Design the wheel that pulls a blind's bead chain: 4.5 mm beads on a cord, 6 mm pitch, wrapped half way round. One turn should move 84 mm of chain. It carries 0.45 N m at 30 rpm and 0.75 N m at peak.

Distances are from the chain's middle plane, forward positive. The steel shaft is 5.96 mm in diameter with a flat 1.5 mm off its axis, from -3.8 to +6.9. A fixed boss 13.2 mm across ends at -4.2, and a cover's inner face lies at +7.7. A chain guide surrounds the lower half at radius 16.7.

The wheel must stay on its shaft by itself while a fitter lays the chain in. Indoors, -20 to 65 °C, next to a white housing. 60,000 a year.

84 mm a turn at 6 mm pitch means 14 pockets on a radius of 3 / sin(180°/14) = 13.5 mm. The pockets are 4.7 mm wide for 4.5 mm beads. The cord runs in a groove 1.8 mm wide at its floor, which keeps the chain centred, since the pockets are open at both faces.

Acetal is moulded here: it slides well against the beads and needs no grease. Two slides meet in the cord's groove. Hollows on both sides leave a 2 mm web, so the rim doesn't sink.

The D-bore runs the full length of the hub, 11.1 mm. At 0.45 N m the flat's edge bears about 20 MPa, and 34 MPa at peak. A shallower flat, 2.5 mm off the axis, would put some 86 MPa on it at peak and crush the acetal. Three short ribs opposite press the flat home and hold the wheel on.

The model, in CadQuery:

```python
"""Sprocket. Beads lie in the pockets and their cord in the groove. It stays on its shaft when the chain is laid in, and the cover traps it"""

import math
import cadquery as cq

RIB_DRAFT = 1
WALL = 2
CRUSH, CRUSH_W = 0.09, 0.4  # crush ribs: across the bore, their crests are so much tight on the shaft; the land between them is as much over 6 mm, and so 0.13 loose
OUTPUT_Z = 12
JOURNAL_PLAY = 0.04
SHAFT_D = 6
SHAFT_FLAT = 4.5
FLAT_FROM = 10.5
POCKETS, CHAIN_PITCH, POCKET_R, CORD_W = 14, 6, 2.35, 1.8
PITCH_R = CHAIN_PITCH / 2 / math.sin(math.pi / POCKETS)
TIP_R, TIP_HALF, CORD_R, RIM_R, SPROCKET_W, HUB_D = 15.4, 2.9, 12.7, 9.4, 7.2, 10
CHAIN_Z, HUB_FRONT = 26.3, 33.6

hub_back, hub_front = OUTPUT_Z + FLAT_FROM - CHAIN_Z, HUB_FRONT - CHAIN_Z

# the pocket's flanks run on to twice the tip's distance, clear of the rim
mouth_x, mouth_half = 2 * (TIP_R - PITCH_R), 2 * TIP_HALF - POCKET_R
pocket = (
    cq.Workplane("XY")
    .moveTo(0, -POCKET_R)
    .lineTo(mouth_x, -mouth_half)
    .lineTo(mouth_x, mouth_half)
    .lineTo(0, POCKET_R)
    .threePointArc((-POCKET_R, 0), (0, -POCKET_R))
    .close()
    .extrude(SPROCKET_W / 2, both=True)
    .val()
)
sprocket = (
    cq.Workplane("XY")
    .circle(TIP_R)
    .extrude(SPROCKET_W / 2, both=True)
    .cut(
        cq.Workplane("XY")
        .polarArray(PITCH_R, 0, 360, POCKETS)
        .eachpoint(lambda loc: pocket.moved(loc))
        .combine()
    )
)

groove = (
    cq.Workplane("XZ")
    .polyline([(CORD_R, -CORD_W / 2), (TIP_R, -CORD_W / 2 - 0.4), (TIP_R, CORD_W / 2 + 0.4), (CORD_R, CORD_W / 2)])
    .close()
    .revolve(360, (0, 0), (0, 1))
)
sprocket = sprocket.cut(groove)
for s in (-1, 1):  # hollows each side of the web
    hollow = (
        cq.Workplane("XZ")
        .polyline([(0, s * WALL / 2), (RIM_R - 0.3, s * WALL / 2), (RIM_R, s * SPROCKET_W / 2), (0, s * SPROCKET_W / 2)])
        .close()
        .revolve(360, (0, 0), (0, 1))
    )
    sprocket = sprocket.cut(hollow)

draft = math.tan(math.radians(RIB_DRAFT))
hub = (
    cq.Workplane("XZ")
    .polyline([
        (0, hub_back),
        (HUB_D / 2 + hub_back * draft, hub_back),
        (HUB_D / 2, 0),
        (HUB_D / 2 - hub_front * draft, hub_front),
        (0, hub_front),
    ])
    .close()
    .revolve(360, (0, 0), (0, 1))
)
sprocket = sprocket.union(hub)

# a 6 mm D-bore, 4.5 over the flat
bore_r, flat_y = (SHAFT_D + CRUSH) / 2, SHAFT_FLAT - SHAFT_D / 2
flat_half = math.sqrt(bore_r**2 - flat_y**2)
bore = (
    cq.Workplane("XY", origin=(0, 0, hub_back))
    .moveTo(-flat_half, flat_y)
    .threePointArc((0, -bore_r), (flat_half, flat_y))
    .close()
    .extrude(hub_front - hub_back)
)
sprocket = sprocket.cut(bore)
sprocket = sprocket.newObject(sprocket.faces("<Z").val().innerWires()).edges().chamfer(0.5)

# three short crush ribs press the flat home
ribs = (
    cq.Workplane("XY")
    .polarArray(SHAFT_D / 2, 195, 150, 3)
    .rect(1, CRUSH_W)
    .extrude(SPROCKET_W / 2)
    .cut(cq.Workplane("XY").circle((SHAFT_D - JOURNAL_PLAY - CRUSH) / 2).extrude(SPROCKET_W / 2))
)

result = sprocket.union(ribs)
```
